Above the fuse cap of an outdoor cutout, a coil spring presses the contact down. This part is what the spring pushes against.

Distances are from the outer corner of the steel bracket that carries it, x along the bracket's leg and y up from the leg's lower face.
- Bracket leg: 8 mm thick, ends at x = 63. M10 carriage bolt at x = 38, its head on top and its neck to be held here; 5 mm rivet at x = 55.
- A copper strip climbs from the bracket onto this part's top, and needs the space up to x = 26.
- A 5 mm steel bar lies under the bracket's leg, its top at y = 0. It reaches x = 116, where it bends down with a 10 mm outside radius.
- Spring: 30 mm outside, centred at x = 146.8, y = 0.5, its seat tilted 5° up towards the outer end. It gives 71 N, and 87 N while the cap enters.
- A 7 mm guide pin runs through the spring's centre, and rocks up to 3 mm along the arm.

The seat must not yield noticeably. 6,000 a year, exposed to weather.

Stiffness matters here more than strength. The spring lifts the arm 109 mm beyond its bolt, so 87 N makes 9.5 Nm. In 40 x 8 mm S235 bar, less the 11 mm hole at the bolt, that is 31 MPa, and the seat moves by only 0.1 mm. The arm's own bending therefore takes next to nothing off the spring's force.

The bar is pierced, cropped and pressed into a joggle, then galvanised. Only the rivet hole is drilled, because a 5.4 mm punch would soon break in 8 mm steel. It lies flat on the bracket from x = 26.5, drops about 10 mm after x = 97, 0.8 mm clear of the bar under the bracket, and ends in a flat seat turned up by 5°, square to the spring. Both bends have 10 mm inside radii. The seat runs 14.5 mm past the spring's centre, which supports practically the whole coil.

The pin passes through a slot 13 mm long and 8 mm wide: 3 mm of freedom each way along the arm, but only 0.5 mm each way across, so it guides the contact sideways. An 11 mm square hole holds the neck of the carriage bolt, and a 5.4 mm hole takes the rivet.

The part in OpenSCAD (millimetres):

```openscad
// Backing arm.

$fn = 96;

HALF_V = 36;
SQUARE = 11;  // holds the square neck of a DIN 603 M10 bolt
SQUARE_R = 1;
RIVET_HOLE = 5.4;
SEAT = 55;
INSULATOR_L = 387;
BAR_T = 8;
BAR_R = 10;
BRACKET_W = 40;
BRACKET_BEND = 49;
BRACKET_KNEE = 30;
BOLT_X = 38;
RIVET_X = 55;
// the arm is pressed from the brackets' bar; its cropped ends are drawn square
ARM_START = 26.5;
ARM_KNEE = 97;
ARM_X = [-33, 14.5];
SPRING_L = 21;
GUIDE_SLOT = [13, 8];
PIVOT = [98, -65];
TUBE_X = 43;
LATCH_Y = 494;
BEND_STEPS = 12;
eps = 0.01;

function spin(angle, p) = [
    p.x * cos(angle) - p.y * sin(angle),
    p.x * sin(angle) + p.y * cos(angle)
];

TILT = HALF_V + BRACKET_BEND - 90;  // of the upper bracket
UPPER = spin(HALF_V, [SEAT + INSULATOR_L, -BRACKET_KNEE]);
HINGE = [UPPER.x, -UPPER.y];
HOLDER = HINGE + spin(-TILT, PIVOT);
TUBE = HOLDER + [TUBE_X, 0];
LATCH = TUBE + [0, LATCH_Y];
ROOT = UPPER - LATCH;  // the upper bracket, seen from the latch
ARM_SEAT = spin(-TILT, [0, SPRING_L] - ROOT);  // the top of the spring, seen from that bracket
ARM_PATH = [
    [ARM_START, BAR_T, 0],
    [ARM_KNEE, BAR_T, BAR_R],
    concat(ARM_SEAT + spin(-TILT, [ARM_X[0], 0]), [BAR_R]),
    concat(ARM_SEAT + spin(-TILT, [ARM_X[1], 0]), [0])
];
ARM_TOP = 2 * BAR_T;

// The direction of each leg of a path, in degrees.
function headings(path) = [
    for (i = [0 : len(path) - 2])
        atan2(path[i + 1].y - path[i].y, path[i + 1].x - path[i].x)
];

// One side of a bent strip, at a distance to the left of its path;
// a corner's third number is its inner radius.
function side(path, thickness, distance) =
    let (legs = headings(path))
    [
        for (i = [0 : len(path) - 1])
            let (
                start = legs[max(i - 1, 0)],
                turn = legs[min(i, len(legs) - 1)] - start,
                radius = sign(turn) * (path[i].z + (turn > 0 ? thickness : 0)),
                centre = [path[i].x, path[i].y]
                    + spin(start + turn / 2, [0, radius / cos(turn / 2)])
            )
            for (k = [0 : turn == 0 ? 0 : BEND_STEPS])
                centre + spin(start + turn * k / BEND_STEPS, [0, distance - radius])
    ];

// The edge view of a bent strip.
module strip(path, thickness) {
    face = side(path, thickness, 0);
    back = side(path, thickness, thickness);
    polygon(concat(face, [for (i = [len(back) - 1 : -1 : 0]) back[i]]));
}

module leg_holes() {
    translate([BOLT_X, 0])
        offset(r = SQUARE_R)
            square(SQUARE - 2 * SQUARE_R, center = true);
    translate([RIVET_X, 0])
        circle(d = RIVET_HOLE);
}

module slot(size) {
    hull()
        for (x = [-1, 1])
            translate([x * (size.x - size.y) / 2, 0])
                circle(d = size.y);
}

module arm() {
    difference() {
        linear_extrude(BRACKET_W, center = true)
            strip(ARM_PATH, BAR_T);
        rotate([-90, 0, 0])
            linear_extrude(ARM_TOP + eps)
                leg_holes();
        translate([ARM_SEAT.x, ARM_SEAT.y, 0])
            rotate([0, 0, -TILT])
                rotate([-90, 0, 0])
                    translate([0, 0, -eps])
                        linear_extrude(BAR_T + 2 * eps)
                            slot(GUIDE_SLOT);
    }
}

arm();
```
